Chain grit and spray must stay out of a greased clutch release on a motorcycle, at up to 90 °C. The release sits in an aluminium boss with a 32 mm bore, from which a steel hub of 31.92 mm diameter stands out. The hub turns 35° and lifts 2.4 mm at each clutch pull; it is pushed in through the fitted seal, led by a cone.

Measured down from the boss's top, the outside is 37 mm across to 2.9 mm, then a 36 mm neck runs to a shoulder at 4.5 mm. A lever passes 5.5 mm above the top. The piece must go on and come off by hand; 40,000 are used yearly.

Speed and pressure are low, so a plain rubber lip will do, without a spring or steel case. Nitrile stands the grease, the chain oil and 90 °C.

The piece is a cap with a skirt. The skirt is moulded 36 mm inside and stretched over the 37 mm boss; a bead at its foot, 35 mm inside, snaps into the neck and keeps the moving hub from lifting it off. The foot stops 0.3 mm short of the shoulder.

The lip is moulded 30.92 mm across, so it grips the hub by 0.5 mm all round. It is blunt and stands 1 mm above the 1.8 mm top, 2.8 mm over the boss in all, which leaves at least 2.7 mm under the lever. The hub's cone opens it at fitting.

Compression moulding suits this even ring, with the mould parting away from the sealing band.

The part in CadQuery (millimetres):

```python
"""Grease seal. A beaded skirt that is stretched over the boss, whose top is z = 0, and a lip on the hub."""

import cadquery as cq

BOSS_TOP = 42.5
BORE_D = 32
SPIGOT_D = 37
SPIGOT_FOOT = 38
NECK_D = 36
RUN_PLAY = 0.08
BOOT_D, BOOT_T, BOOT_STRETCH, BEAD_H = 40.5, 1.8, 1, 1.1
HUB_D = BORE_D - RUN_PLAY

foot = SPIGOT_FOOT + 0.3 - BOSS_TOP
grip, bead, lip = ((d - BOOT_STRETCH) / 2 for d in (SPIGOT_D, NECK_D, HUB_D))

result = (
    cq.Workplane("XZ")
    .moveTo(bead, foot + 0.5)
    .lineTo(grip, foot)
    .lineTo(BOOT_D / 2, foot)
    .lineTo(BOOT_D / 2, BOOT_T - 1.2)
    .tangentArcPoint((-1.2, 1.2), relative=True)
    .lineTo(lip + 1.5, BOOT_T)
    .lineTo(lip + 0.6, BOOT_T + 1)
    .lineTo(lip, BOOT_T + 1)
    .lineTo(lip, BOOT_T + 0.2)
    .lineTo(lip + 1.2, 0)
    .lineTo(grip, 0)
    .lineTo(grip, foot + BEAD_H)
    .lineTo(bead, foot + BEAD_H)
    .close()
    .revolve(360, (0, 0, 0), (0, 1, 0))
)
```
